Design the seal over the power switch of a floating toy car. The user slides the switch through it with a finger.

Use z = 0 on the seat under the deck, with the axis of the deck's hole as centre. The hole is 9.45 across at the seat and widens upward by 14° a side; the deck's top is about 3.9 up. The recess under the deck is 12.6 across. A ring, 12.1 outside and 8.8 inside, clamps from below and stops 0.95 under the seat. The switch's lever is 2.6 square with its tip at z 7.6. It moves along y from -0.7 (off) to +1.5 (on), and takes about 2 N. Sun, sand, salt water. 100,000 a year.

The lever travels 2.2 mm sideways, and the seal has to follow it without leaking or springing the switch back. A sliding seal would let sand in, so I use one closed piece of silicone. It stays soft in cold and sun.

The top is a solid knob, 8.2 mm across, with a 4 mm bore that takes the lever's corners. Being solid, it carries the finger's push straight to the lever. It covers the tip by 1.6 mm. Below it a skirt only 0.6 mm thick does the bending. The off position lies just 0.7 mm from the centre, so the skirt is nearly at rest while the toy is stored.

The flange is 12.2 mm across and 1.2 mm thick. The clamp leaves it 0.95 mm, a squeeze of 21%, which seals the hole. The whole shape is round, so a simple compression mould, parted at the flange, makes it.

The part in build123d (millimetres):

```python
"""Switch boot. A solid knob that carries the switch's lever, on a thin skirt that lets it slide either way."""

import math
from build123d import *

DRAFT = 0.7
SEAT_T = 1.6  # the bracket's plate, with the switch under it
DOME_D, DOME_TOP, KNOB_D = 9.4, 46.8, 8.2  # the hole in the deck, and the knob that stands in it
BOOT_WALL = 0.6
KNOB_BORE_D = 4
BOOT_FLANGE_D = 12.2
BOOT_FLANGE_T = 1.2
BOOT_SEAT_Z = 37.6
BRACKET_Z = 33
SWITCH_LEVER = (2.6, 13.8)


def slope(degrees):
    return math.tan(math.radians(degrees))


def peg(x, y, d, z0, z1, draft=DRAFT):
    """A boss or core pin, d across at z0, that narrows toward z1."""
    h = abs(z1 - z0)
    return Solid.make_cone(d / 2, d / 2 - h * slope(draft), h, Plane((x, y, z0), x_dir=(1, 0, 0), z_dir=(0, 0, z1 - z0)))


r, foot, top = KNOB_D / 2, DOME_D / 2 - 0.2, DOME_TOP - BOOT_SEAT_Z
lever_top = BRACKET_Z - SEAT_T + SWITCH_LEVER[1] - BOOT_SEAT_Z
with BuildPart() as boot:
    with BuildSketch(Plane.XZ):
        with BuildLine():
            Polyline((0, top), (0, top - r - 1), (r - 1.25, top - r - 1), (r - 1.2, top - r + 0.4), (r - BOOT_WALL, top - r + 0.4), (foot - BOOT_WALL, 0), (foot - BOOT_WALL + 0.1, -BOOT_FLANGE_T),
                     (BOOT_FLANGE_D / 2, -BOOT_FLANGE_T), (BOOT_FLANGE_D / 2, 0), (foot, 0), (r, top - r))
            RadiusArc((r, top - r), (0, top), -r)
        make_face()
    revolve(axis=Axis.Z)
    add(peg(0, 0, KNOB_BORE_D, lever_top, 0, -1), mode=Mode.SUBTRACT)

result = boot.part
```
